In a robot joint this hollow shaft carries a motor's magnets and drives a gear, at up to 3,200 rpm and 9.6 N m; 600 a year. From its front end it takes a wave generator (bore 43 mm, 0 to 17 mm, with a 3 x 10 mm key), a 45 mm lip seal (18 to 25), a 45 x 68 x 12 mm ball bearing (28 to 40) that also takes the gear's thrust both ways, a bonded magnet ring (bore 48, 47.5 to 81.5), an equal bearing (83.5 to 95.5), a brake hub (bore 44, 100.5 to 110.5) and a code ring (bore 42, 121.5 to 127, where the room ends). A 30 mm cable tube runs through it, turning separately, in a 37 mm seal at the front and a 37 mm bearing at the rear, each 4 mm wide.

Everything has to slide on from one end or the other, so the shaft is thickest at a 52 mm collar between the front bearing and the magnets, and steps down both ways from there: 45 and 43 mm to the front, 48, 45, 44 and 42 mm to the rear. The collar is the front bearing's shoulder and takes the gear's thrust toward the front. A snap ring in a groove on the bearing's other side takes it toward the rear.

The bore is 33 mm, which clears the cable tube by 1.5 mm all round, and opens to 37 mm for 4 mm at each end.

That leaves only 2.5 mm of wall under the code ring, but no torque passes there. At the key, 9.6 N m on a 21.5 mm radius is 447 N, about 35 MPa on the keyway's side.

I turn it from 42CrMo4 tube, which can be hardened under the lip seal, mill the keyway and grind the seats.

The part in CadQuery (millimetres):

```python
"""Large rotor shaft. z is the joint's own and runs to the rear: the shaft's front end is at z = 40, its rear end at z = 167."""

import cadquery as cq

PLAY = 0.04  # of turned pilots and bonded seats, on the diameter
TIGHT = 0.04  # of press fits
RING_FIT = 0.01  # of a ball bearing's ring on its seat
SPRING_ROOM = 1.5
CODE_SEAT_L = 5.5
TUBE_BEARING_W = 4

# z runs along the joint's axis from the nose to the cap.
gear_to = 54
pilot = (124, 4)  # a diameter and a length
key = (3, 10)  # a width and a length
teeth = 19
stator_gap, stack, end_turn = 1.5, 34, 6
nest = 5.5  # how far the rear bearing lies inside the end turns
shaft_d, shaft_bore = 45, 33
bearing_w = 12
seal = 7
brake_h = 22
tube_seat, tube_seal = 37, 4

seal_z = gear_to + pilot[1]
teeth_z = seal_z - teeth
wave_from, wave_to = teeth_z + 1, seal_z - 1
key_z = (wave_from + wave_to) / 2
front_bearing_z = seal_z + seal + 3
web_z = front_bearing_z + bearing_w
stator_z = web_z + stator_gap
stack_z = stator_z + end_turn
stack_end = stack_z + stack
casing_end = stack_end + end_turn + 4
shield_z = casing_end - 2.5
rear_bearing_z = shield_z - nest
brake_z = rear_bearing_z + bearing_w + SPRING_ROOM + 2.5
brake_end = brake_z + brake_h
shaft_end = brake_end + CODE_SEAT_L
rotor_seat, wave_seat, brake_seat, code_seat = shaft_d + 3, shaft_d - 2, shaft_d - 1, shaft_d - 3
CLIP_GROOVE = (0.5, 1.6)


def chamfered(points):
    """An outline of (r, z) or (r, z, chamfer), with its chamfers worked in."""
    out = []
    for k, (r, z, *size) in enumerate(points):
        for other in (points[k - 1], points[(k + 1) % len(points)]) if size else ():
            step = (cq.Vector(*other[:2]) - cq.Vector(r, z)).normalized() * size[0]
            out.append((r + step.x, z + step.y))
        out += [] if size else [(r, z)]
    return out


def shaft_seats():
    """From the front: diameter, from, to."""
    ends = [wave_from, wave_to, web_z, stack_z, rear_bearing_z, brake_z + 1, brake_end, shaft_end]
    sizes = [wave_seat + TIGHT, shaft_d + RING_FIT, shaft_d + 7, rotor_seat - PLAY, shaft_d + RING_FIT, brake_seat + TIGHT, code_seat - PLAY]
    return list(zip(sizes, ends, ends[1:]))


def shaft_profile():
    """The bore is opened at the front for the cable tube's seal, and at the rear for its bearing."""
    side = []
    for k, (d, z0, z1) in enumerate(shaft_seats()):
        r = d / 2
        side += [(r, z0, 0.3) if k <= 2 else (r, z0), (r, z1, 0.3) if k >= 2 and k != 4 else (r, z1)]
    seat, bore, front, rear = (tube_seat - RING_FIT) / 2, shaft_bore / 2, wave_from + tube_seal, shaft_end - TUBE_BEARING_W
    return [(seat, wave_from, 0.3), *side, (seat, shaft_end, 0.3), (seat, rear), (bore, rear), (bore, front), (seat, front)]


shaft = cq.Workplane("XZ").polyline(chamfered(shaft_profile())).close().revolve(360, (0, 0, 0), (0, 1, 0))

# The circlip takes the wave generator's thrust into the front bearing.
circlip_groove = (
    cq.Workplane("XY", origin=(0, 0, front_bearing_z - CLIP_GROOVE[1]))
    .circle((shaft_d + 1) / 2)
    .circle(shaft_d / 2 - CLIP_GROOVE[0])
    .extrude(CLIP_GROOVE[1])
)

# The keyway for the wave generator, DIN 6885, from its floor outward.
keyway = (
    cq.Workplane("YZ", origin=(wave_seat / 2 - 0.6 * key[0], 0, key_z))
    .slot2D(key[1], key[0], 90)
    .extrude(key[0])
)

result = shaft.cut(circlip_groove).cut(keyway)
```
